- Closes the gear room of a small servo, holds the upper ends of its shafts and carries the servo in its panel.
- Datum: case centre; z from the case floor. Cover starts at z 23.4 on a 40.7 × 20.16 mm case. Tongues of the gear deck below locate it from inside: 38.5 × 17.96 mm over their outsides, up to z 24.2.
- Panel seat at z 24.0; opening 41.2 × 20.6 mm; four 4.6 mm rubber mounts on 10.2 × 50.6 mm.
- Output axis y 10.4: bearing 12 × 3 mm from z 33.3, up to 320 N sideways; 6 mm shaft; O-ring 6 × 1 mm above the bearing. The horn turns from z 38.5 up.
- Brass bushes, 2.2 mm long from z 33.1: 6 mm at y −0.6, 4 mm at y −9.75.
- Largest gear: 17.28 mm across on the output axis, z 25.7 to 29.9.
- Four 2 mm thread-forming screws from below at (±8.13, ±18.4), ending at z 29.2.
- Label 15 × 12.6 × 0.15 mm, sunk in the roof at y −10.7.
- Link force 133 N at z 44.5. Dust outside, grease inside.
- 50,000 a year.

Ears, bearing seat, seal gland and screw pilots in one piece point to injection moulding, in PA6-GF30 for stiffness. The mould parts at the ears' underside: walls and ears leave the cavity above it, and the core forms the gear room. Above z 32.9 the room's corners are rounded to 4.4 mm, so that the core can leave: at the output end they clear the two screw bosses by 0.08 mm, where a radius of 3.5 mm would reach 0.3 mm over them.

Side walls are about 1.05 mm, which leaves some 0.3 mm beside the large gear, and 0.2 mm between it and the end wall. The bearing's seat is 11.97 mm, a light press fit, and its boss is joined to three walls. At 320 N it sees 320 / (12 × 3) = 9 MPa. Thin ribs tie in the two bush seats.

The O-ring's gland is 7.7 mm, which squeezes it by 15%. Its mouth opens to 8.06 mm, wider than the free ring, so the ring is not cut on its way in.

The ears are 2.5 mm thick. The worst pull is sideways: 133 × 20.5 / (2 × 10.2) = 134 N at each mount bends its half of the ear, 9.6 mm wide, with about 66 MPa at the root, which is to be tested. The screw pilots taper from 1.7 to 1.52 mm.

The model, in CadQuery:

```python
"""Top cover. Walls and ears leave the cavity above the ears' underside; the core forms the skirt and the gear room."""

import math
import cadquery as cq

LENGTH, WIDTH, HEIGHT = 40.7, 20.16, 36.5
CORNER_R = 1.2
DRAFT, SEAM, EDGE_R = 0.5, 0.15, 0.25  # SEAM: the moulded pieces' edges are broken at each joint of the case
Z_TOP = 23.4
Z_SHOULDER = 34.0
WALL, INSIDE_R = 1.1, 0.35  # moulded walls
SCREW_INSET, SCREW_HOLE = 1.95, 2.2
SCREW_X, SCREW_Y = WIDTH / 2 - SCREW_INSET, LENGTH / 2 - SCREW_INSET
CORNERS = [(sx * SCREW_X, sy * SCREW_Y) for sx in (-1, 1) for sy in (-1, 1)]
POST_R = 1.9  # bosses round the case screws
ROOF_W, ROOF_L, Y_ROOF, ROOF_SLOPE, ROOF_END_SLOPE = 18.4, 37.8, 0.3, 13, 20  # the motor end slopes more
ROOF_R = (2.4, 1.2)  # at the motor end and at the output end
BOSS_D, BOSS_H, BOSS_SLOPE, SHAFT_HOLE = 13.6, 1.5, 26, 6.3
Z_EAR, EAR_T, EAR_W, EAR_SPAN, EAR_R = 24.0, 2.5, 19.2, 56.0, 1.8
KEYHOLE_D, KEYHOLE_SLOT, KEYHOLE_PITCH = 4.6, 2.4, (10.2, 50.6)  # take standard rubber servo mounts
RIB_T, RIB_L, RIB_ROOT, RIB_TIP = 1.0, 5.0, 2.0, 0.9
LABEL_W = 15.0
LABEL_L = 12.6
LABEL_R = 1.4
Y_LABEL = -10.7
PILOT_D, PILOT_END_D, PILOT_DEPTH = 1.7, 1.52, 9.3
Z_CEILING, BOSS_WALL = HEIGHT - 1.2, 1.4
STAGES = [(0.3, 10, 51, 0.42, 0.06), (0.3, 12, 49, 0.5, 0.03), (0.3, 12, 49, 0.5, 0.02), (0.4, 13, 42, 0.4, 0.02)]
CENTRES = [module * (pinion + wheel) / 2 for module, pinion, wheel, *_ in STAGES]
Y_OUTPUT = 10.4
Y_MIDDLE = Y_OUTPUT - CENTRES[3]
Y_MOTOR = Y_MIDDLE - CENTRES[0]
BUSH_D = 6.0
TURRET_BUSH_D = 4.0
BUSH_L = 2.2
BUSH_GRIP = 0.05
Z_TOP_BUSH = 33.1
UPPER_D = 12.0
UPPER_W = 3.0
UPPER_SEAT = UPPER_D - 0.03
Z_UPPER_BEARING = 33.3
GLAND_D = 7.7
GLAND_H = 1.2
RING_RELIEF = 0.1
GLAND_LEAD_IN, GLAND_LEAD_ANGLE, GLAND_EDGE_R = 0.5, 20, 0.2  # lead-in to ISO 3601-2, wider at its mouth than the free seal
GLAND_MOUTH_D = GLAND_D + 2 * GLAND_LEAD_IN * math.tan(math.radians(GLAND_LEAD_ANGLE))


def level(z, y=0.0):
    return cq.Workplane("XY", origin=(0, y, z))


def rounded(width, length, radius):
    return cq.Sketch().rect(width, length).vertices().fillet(radius)


def room_face(inset, lug_r, corner_r):
    """The inside of the case between the four screw bosses."""
    w, l = WIDTH / 2 - inset, LENGTH / 2 - inset
    x = SCREW_X - math.sqrt(lug_r**2 - (l - SCREW_Y) ** 2)
    y = SCREW_Y - math.sqrt(lug_r**2 - (w - SCREW_X) ** 2)
    mx, my = SCREW_X - lug_r * math.sqrt(0.5), SCREW_Y - lug_r * math.sqrt(0.5)
    outline = (
        cq.Workplane("XY")
        .moveTo(w, -y)
        .lineTo(w, y)
        .threePointArc((mx, my), (x, l))
        .lineTo(-x, l)
        .threePointArc((-mx, my), (-w, y))
        .lineTo(-w, -y)
        .threePointArc((-mx, -my), (-x, -l))
        .lineTo(x, -l)
        .threePointArc((mx, -my), (w, -y))
        .close()
    )
    return cq.Sketch().face(outline.val()).vertices().fillet(corner_r)


def roof_face(rise):
    """The roof in plan, so far above the shoulder."""
    side, end = (rise * math.tan(math.radians(slope)) for slope in (ROOF_SLOPE, ROOF_END_SLOPE))
    roof = cq.Sketch().push([(0, Y_ROOF + (end - side) / 2)]).rect(ROOF_W - 2 * side, ROOF_L - side - end)
    for which, radius in zip(("<Y", ">Y"), ROOF_R):
        roof = roof.reset().vertices(which).fillet(radius - side / 2)
    return roof.reset()


ear, wall = Z_EAR + EAR_T, LENGTH / 2 - 0.2
ears = (
    level(Z_EAR)
    .placeSketch(rounded(EAR_W, EAR_SPAN, EAR_R))
    .extrude(EAR_T)
    .faces(">Z")
    .edges()
    .fillet(EDGE_R)
    .cut(level(Z_EAR).rarray(*KEYHOLE_PITCH, 2, 2).circle(KEYHOLE_D / 2).extrude(EAR_T))
    .cut(level(Z_EAR).rarray(KEYHOLE_PITCH[0], EAR_SPAN, 2, 2).rect(KEYHOLE_SLOT, KEYHOLE_D).extrude(EAR_T))
)
ribs = (
    cq.Workplane("YZ")
    .polyline([(wall, Z_EAR + 1), (LENGTH / 2 + RIB_L, Z_EAR + 1), (LENGTH / 2 + RIB_L, ear + RIB_TIP), (wall, ear + RIB_ROOT)])
    .close()
    .extrude(RIB_T / 2, both=True)
    .faces(">Y")
    .edges(">Z")
    .fillet(0.4)
)
ribs = (
    ribs.edges()
    .filter(lambda e: abs(e.Center().x) > RIB_T / 2 - 0.01 and e.Center().y > LENGTH / 2 and e.Center().z > Z_EAR + 1.1)
    .fillet(EDGE_R)
    .mirror("XZ", union=True)
)

plan = rounded(WIDTH, LENGTH, CORNER_R)
cover = level(Z_EAR).placeSketch(plan).extrude(Z_SHOULDER - Z_EAR, taper=DRAFT).faces(">Z").edges().fillet(0.35)
skirt = level(Z_TOP).placeSketch(plan).extrude(Z_EAR - Z_TOP).faces("<Z").edges().chamfer(SEAM)
rise = HEIGHT - Z_SHOULDER
roof = (
    level(Z_SHOULDER)
    .placeSketch(roof_face(0), roof_face(rise).moved(cq.Location(cq.Vector(0, 0, rise))))
    .loft(ruled=True)
    .faces(">Z")
    .edges()
    .fillet(0.6)
)
boss = cq.Solid.makeCone(
    BOSS_D / 2, BOSS_D / 2 - BOSS_H * math.tan(math.radians(BOSS_SLOPE)), BOSS_H, cq.Vector(0, Y_OUTPUT, HEIGHT)
)
cover = cover.union(skirt).union(roof).union(cq.Workplane(obj=boss))
cover = cover.faces(">Z").edges().fillet(0.4)
cover = cover.edges().filter(lambda e: e.IsClosed() and abs(e.Center().z - HEIGHT) < 0.01).fillet(EDGE_R)
cover = cover.cut(
    level(HEIGHT, Y_LABEL).placeSketch(rounded(LABEL_W + 0.3, LABEL_L + 0.3, LABEL_R + 0.15)).extrude(-0.2)
)
cover = cover.union(ears).union(ribs)

# Gear room
cover = cover.cut(
    level(Z_TOP).placeSketch(room_face(WALL - 0.05, POST_R, 0.5)).extrude(Z_SHOULDER - WALL - Z_TOP, taper=DRAFT)
)
cover = cover.cut(
    level(Z_SHOULDER - WALL, Y_ROOF)
    .placeSketch(rounded(ROOF_W - 2 * WALL, ROOF_L - 2 * WALL, 4.4))  # clear of the screw bosses, so that the core can leave
    .extrude(Z_CEILING - Z_SHOULDER + WALL, taper=12)
    .faces(">Z")
    .edges()
    .fillet(INSIDE_R)
)
depth = Z_CEILING - Z_UPPER_BEARING
mounts = level(Z_UPPER_BEARING)
for y, diameter in ((Y_OUTPUT, UPPER_D), (Y_MIDDLE, BUSH_D), (Y_MOTOR, TURRET_BUSH_D)):
    mounts = mounts.pushPoints([(0, y)]).circle(diameter / 2 + BOSS_WALL).extrude(depth)
mounts = (
    mounts.pushPoints([(0, (Y_MOTOR + Y_OUTPUT) / 2)])
    .rect(0.9, Y_OUTPUT - Y_MOTOR)
    .extrude(depth)
    .pushPoints([(0, Y_MIDDLE), (0, Y_MOTOR)])
    .rect(ROOF_W - WALL, 0.9)
    .extrude(depth)
    .pushPoints([(0, Y_ROOF + (ROOF_L - WALL) / 2 - UPPER_D / 2)])
    .rect(ROOF_W - WALL, UPPER_D)  # joins the bearing's seat to three walls
    .extrude(depth)
)
cover = cover.union(mounts)

# Seats of bearing, seal and bushes, and the pilots of the case screws
mouth = UPPER_W + RING_RELIEF
bore = (
    cq.Workplane("XZ", origin=(0, Y_OUTPUT, Z_UPPER_BEARING))
    .polyline(
        [
            (0, 0),
            (UPPER_SEAT / 2 + 0.3, 0),
            (UPPER_SEAT / 2, 0.3),
            (UPPER_SEAT / 2, UPPER_W),
            (UPPER_D / 2 - 0.9, UPPER_W),  # clear of the inner ring
            (UPPER_D / 2 - 0.9, mouth),
            (GLAND_MOUTH_D / 2, mouth),
            (GLAND_D / 2, mouth + GLAND_LEAD_IN),
            (GLAND_D / 2, UPPER_W + GLAND_H),
            (SHAFT_HOLE / 2, UPPER_W + GLAND_H),
            (SHAFT_HOLE / 2, HEIGHT),
            (0, HEIGHT),
        ]
    )
    .close()
    .revolve(360, (0, 0, 0), (0, 1, 0))
)
bore = (
    bore.edges("%CIRCLE")
    .filter(
        lambda e: e.radius() < GLAND_MOUTH_D / 2 + 0.01
        and mouth - 0.01 < e.Center().z - Z_UPPER_BEARING < mouth + GLAND_LEAD_IN + 0.01
    )
    .fillet(GLAND_EDGE_R)
)
cover = cover.cut(bore)
for y, diameter in ((Y_MIDDLE, BUSH_D), (Y_MOTOR, TURRET_BUSH_D)):
    cover = cover.cut(level(Z_TOP_BUSH, y).circle((diameter - BUSH_GRIP) / 2).extrude(BUSH_L))
for x, y in CORNERS:
    start = cq.Vector(x, y, Z_TOP)
    cover = cover.cut(cq.Solid.makeCone(PILOT_D / 2, PILOT_END_D / 2, PILOT_DEPTH, start))
    cover = cover.cut(cq.Solid.makeCone(SCREW_HOLE / 2, PILOT_END_D / 2, 0.5, start))

result = cover
```
